The last gear of a robot's wheel drive sits on the wheel's axle and passes all the torque to it: 0.25 N m in normal running, 0.55 at worst, at 72 rpm.

Its driver is an acetal pinion with 14 teeth of module 0.8, 20 degrees, shifted by +0.3, on an axis 20.4 mm away. The reduction should be close to 2.6. The steel axle has a knurled seat 7 mm across and 6 mm long, and is 6 mm on both sides of it. The gear goes on from one end and must neither turn nor creep along the axle. Two bush faces stand 6.4 mm apart, with the seat midway between them, and the pinion's teeth reach past the seat at both ends. The case is 32.5 mm across inside. Two per robot make 200,000 a year.

The centre distance settles the teeth: 2 x 20.4 / 0.8 = 51 in all, so 37 here, for a ratio of 2.64. A shift of -0.3 balances the pinion's. The tips then reach 30.7 mm across, inside the case.

The pinion is acetal, so this gear is PA6, and its toughness also suits a press fit on a knurl. The bore is 6.92 mm on the 7 mm seat, with a small lead-in. The knurl bites over most of its 6 mm, and at that width the gear leaves 0.2 mm to each bush.

At 0.55 N m the teeth carry 0.55 / 0.0148 = 37 N. Over a 6 mm face, with a form factor of 0.35, that is 22 MPa.

A solid 6 mm disc would sink and pull the teeth out of round as it cools. A ring-shaped recess 1.7 mm deep on each side leaves a web of 2.6 mm, a rim of about 2 mm under the teeth and a hub wall of 2.5 mm.

CAD program (CadQuery, mm):

```python
"""Wheel gear."""

import cadquery as cq
from math import acos, cos, degrees, pi, radians, sin, tan

COARSE = 0.8
SHIFT = 0.3
BACKLASH = 0.1
LAST_T = 37
LAST_FACE = 6
AXLE_SEAT = 7


def polar(r, way):
    return (r * cos(radians(way)), r * sin(radians(way)))


def teeth(module, count, shift):
    """An involute gear of 20 degrees, with a tooth on the x axis."""
    pressure, pitch = radians(20), module * count / 2
    base, tip, root = pitch * cos(pressure), pitch + module * (1 + shift), pitch - module * (1.25 - shift)
    half = (pi / 2 + 2 * shift * tan(pressure) - BACKLASH) / count + tan(pressure) - pressure
    foot = max(base, root + 0.05)
    flank = [(r, degrees(half - tan(acos(base / r)) + acos(base / r))) for r in (foot, 0.6 * foot + 0.4 * tip, tip)]
    heel = flank[0][1] + 0.2

    profile = cq.Workplane("XY").moveTo(*polar(root, -heel))
    for k in range(count):
        turn = k * 360 / count
        rising = [polar(r, turn - a) for r, a in flank]
        falling = [polar(r, turn + a) for r, a in flank]
        if k:
            profile = profile.lineTo(*polar(root, turn - heel))
        profile = (
            profile.lineTo(*rising[0])
            .threePointArc(rising[1], rising[2])
            .lineTo(*falling[2])
            .threePointArc(falling[1], falling[0])
            .lineTo(*polar(root, turn + heel))
        )
    return profile.close()


recess = (
    cq.Workplane("XZ")
    .polyline([(6, 0), (11.5, 0), (11.3, 1.7), (6.2, 1.7)])
    .close()
    .revolve(360, (0, 0, 0), (0, 1, 0))
)

result = (
    teeth(COARSE, LAST_T, -SHIFT)
    .extrude(LAST_FACE)
    .cut(recess)
    .cut(recess.mirror("XY").translate((0, 0, LAST_FACE)))
    .faces("<Z")
    .workplane(origin=(0, 0, 0))
    .cskHole(AXLE_SEAT - 0.08, AXLE_SEAT - 0.08 + 2 * 0.3, 90)
)
```
